- Closes the right end of a three-pole 400 V knife switch: half a pole inside, the rotor's detent outside. Measure from the rotor axis, and outward from the pole's mid-plane.
- Pole: blades within 4.5 mm, reaching 28 mm from the axis, swing out front and back. 3 mm terminals on the mid-plane, 28 mm wide, have ears 32.5 x 8 mm at 35 mm above and below; lug torque 40 N·m. Chutes, 13 mm to the side, enter 14 to 26 mm above the axis in front, below it behind; within the wall their far edge slopes out to 30 mm at the outer face.
- Drum lugs at 13.8 to 16.8 mm need stops 15 mm before and behind the axis.
- Shaft journal: 23.7 mm, at 20.5 to 23.2 mm.
- Cam: sweeps 23.5 mm diameter, 23.2 to 34.7 mm.
- Two opposed 11 x 11 mm rollers travel 13.3 to 17.3 mm from the axis. Their 11 mm springs seat at 39.8 mm and push up to 350 N (60 N/mm x 5.8 mm).
- M4 tie rods 35 mm above and below; 6 mm tubes on them end at 19.5 mm. Bracket at 35 mm.
- 20,000 yearly.

Arcs on one side and sprung rollers on the other call for a stiff insulator that does not melt: BMC, compression moulded along the shaft.

- **Barrier:** 6 mm thick with a 24 mm bore. It carries the shaft journal and keeps the steel detent out of the live pole.
- **Detent pockets:** one slot, 11.6 mm wide and deep, runs through the axis and guides both rollers. It leans 16° from upright. Upright, it would cut through the tie-rod holes; leaning, it leaves about 1.6 mm beside them. Its closed ends take the spring force.
- **Cam room:** 26 mm across, so the lobes turn free. The corners left over are cored out.
- **Pole side:** the chute windows stop 13.2 mm from the mid-plane, which leaves whole wall where the drum's lugs strike. Terminal seats lie 1.5 mm back from the mid-plane and the rim 0.15 mm, so clamping passes through the copper. Corner posts hold the ears against lug torque.
- A shallow step, 6 mm long, crosses roof and floor at the outer end.

CAD program (CadQuery, mm):

```python
"""Drive shell: a slice of the housing about its barrier, with half a pole on one side and the detent on the other.

The origin lies on the rotor axis in the middle of the barrier, 20 mm outward from the pole's mid-plane.
x points to the back, y up and z outward.
"""

from math import radians, tan
import cadquery as cq

DRAFT, DEEP_DRAFT = 0.5, 1
PLAY, RUNNING = 0.2, 0.3
POLE_PITCH = 40
CASE_W, CASE_D, CASE_H = 150, 36, 86
ROOM_D, ROOM_H, BARRIER = 30, 78, 6
END_AT = 1.5 * POLE_PITCH  # outer barriers
END_L = CASE_W / 2 - END_AT
SLOT_W, SLOT_H = 11, 51
SEAM = 0.3  # the shells stand apart, so that the tie rods clamp the terminals
STEP_L, STEP_H = 6, 0.3  # a step across the roof and floor at the outer end
TIE_AT = 35
TIE_HOLE = 4.3
TIES = ((0, TIE_AT), (0, -TIE_AT))
TUBE_D = 6
TUNNEL_D, SEAT_W, SEAT_LOW, SEAT_PLAY = 12, 6, 26.5, 0.15  # corner posts hold the terminals by their ears
BAR_W = 25
BAR_T = 3
BAR_REACH = 82
CONTACT_AT = 19
CONTACT_W = 28
EAR_W = 32.5
EAR_L = 8
NOSE_W, NOSE_ANGLE = 18, 30  # the blades meet a slanted edge, and leave it last at the chute
JOGGLE_AT = 45
JOURNAL_D = 24
ROLLER_D, DETENT_ANGLE, SEAT_AT = 11, 74, 39.8
POCKET_W = ROLLER_D + 2 * RUNNING
CHUTE_W = 26
CHUTE_LOW = 14
LINTEL_BEVEL = (2.5, 3.5)


def outline(*corners):
    """A polygon of (x, y, corner radius)."""
    face = cq.Face.makeFromWires(cq.Wire.makePolygon([cq.Vector(x, y, 0) for x, y, _ in corners], close=True))
    for x, y, radius in corners:
        corner = min(face.Vertices(), key=lambda v: (v.Center() - cq.Vector(x, y, 0)).Length)
        face = face.fillet2D(radius, [corner])
    return face.outerWire()


def drafted(sketch, mouth, depth, angle=DRAFT):
    """Extrudes a sketch at the height of the mouth so that it narrows with depth, up or down."""
    prism = cq.Workplane("XY").placeSketch(sketch).extrude(abs(depth), taper=angle)
    if depth < 0:
        prism = prism.mirror("XY")
    return prism.translate((0, 0, mouth))


def terminal_outline():
    side, ear, low, high = CONTACT_W / 2, EAR_W / 2, TIE_AT - EAR_L / 2, TIE_AT + EAR_L / 2
    # The ends of a terminal's slanted edge
    lead_in = [(CONTACT_AT + (CONTACT_W - NOSE_W) / 2 * tan(radians(NOSE_ANGLE)), side, 1.5), (CONTACT_AT, NOSE_W / 2, 1.5)]
    half = [(BAR_REACH, BAR_W / 2, 1.5), (JOGGLE_AT - 0.5, BAR_W / 2, 1), (CASE_H / 2, side, 1),
            (high, side, 0.8), (high, ear, 0.8), (low, ear, 0.8), (low, side, 0.8), *lead_in]
    return outline(*half, *[(x, -y, radius) for x, y, radius in half[::-1]])


# The bevelled top of a chute's window, from the inside to the front
lintel = [(LINTEL_BEVEL[0] - CASE_D / 2, SEAT_LOW), (-CASE_D / 2, SEAT_LOW + LINTEL_BEVEL[1])]

pole_l = POLE_PITCH / 2
tunnels = [(0, CASE_H / 2), (0, -CASE_H / 2)]

section = cq.Sketch().rect(CASE_D, CASE_H).vertices().fillet(3).reset()
body = drafted(section, 0, -pole_l).union(drafted(section, 0, END_L))

# The pole's side
room = (
    cq.Sketch()
    .rect(ROOM_D, ROOM_H)
    .rarray(CASE_D, CASE_H, 2, 2)
    .rect(2 * SEAT_W, CASE_H - 2 * SEAT_LOW, mode="s")
    .reset()
    .vertices(cq.selectors.BoxSelector((-ROOM_D / 2 + 1, -SEAT_LOW - 1, -1), (ROOM_D / 2 - 1, SEAT_LOW + 1, 1)))
    .fillet(1)
    .reset()
    .push(tunnels)
    .slot(CASE_H - 2 * TIE_AT, TUNNEL_D, 90, mode="s")
    .reset()
)
body = body.cut(drafted(room, -pole_l, pole_l - BARRIER / 2))

body = body.cut(cq.Workplane("XY", origin=(0, 0, -pole_l)).box(CASE_D, CASE_H, SEAM))

slots = cq.Sketch().rect(2 * CASE_D, SLOT_H)
body = body.cut(drafted(slots, -pole_l, SLOT_W / 2))

corners = [(-CASE_D, CHUTE_LOW), (0, CHUTE_LOW), (0, SEAT_LOW), *lintel, (-CASE_D, CHUTE_LOW)]
window = drafted(cq.Sketch().polygon(corners), -pole_l, CHUTE_W / 2 + PLAY)
body = body.cut(window).cut(window.rotate((0, 0, 0), (0, 0, 1), 180))

seat = (
    cq.Workplane("XY")
    .add(terminal_outline())
    .toPending()
    .offset2D(SEAT_PLAY)
    .extrude(BAR_T / 2)
    .translate((0, 0, -pole_l))
)
for angle in (90, 270):
    body = body.cut(seat.rotate((0, 0, 0), (0, 0, 1), angle))

bores = cq.Sketch().push(TIES).circle((TUBE_D + PLAY) / 2 + pole_l * tan(radians(DRAFT))).reset()
body = body.cut(drafted(bores, -pole_l, pole_l))

# The detent's side
room = (
    cq.Sketch()
    .rect(ROOM_D, ROOM_H)
    .vertices()
    .fillet(1)
    .reset()
    .push(tunnels)
    .slot(CASE_H - 2 * TIE_AT, TUNNEL_D, 90, mode="s")
    .reset()
    .rect(2 * CASE_H, POCKET_W + 8, DETENT_ANGLE, mode="s")
    .rect(CASE_D, CASE_D, mode="s")
    .circle(JOURNAL_D / 2 + 1)
)
body = body.cut(drafted(room, END_L, BARRIER / 2 - END_L, DEEP_DRAFT))

pockets = cq.Sketch().rect(2 * SEAT_AT + PLAY / 2, POCKET_W, DETENT_ANGLE).vertices().fillet(RUNNING).reset()
body = body.cut(drafted(pockets, END_L, -POCKET_W))

steps = (
    cq.Sketch()
    .push([(0, CASE_H / 2 + 1), (0, -CASE_H / 2 - 1)])
    .rect(CASE_D, 2 + 2 * STEP_H + PLAY)
    .reset()
)
body = body.cut(drafted(steps, END_L, -STEP_L))

bores = cq.Sketch().push(TIES).circle(TIE_HOLE / 2 + END_L * tan(radians(DRAFT))).reset()
body = body.cut(drafted(bores, END_L, -END_L))

# The journal's hole through the barrier
body = body.cut(cq.Workplane("XY").circle(JOURNAL_D / 2).extrude(BARRIER / 2, both=True))

result = body
```
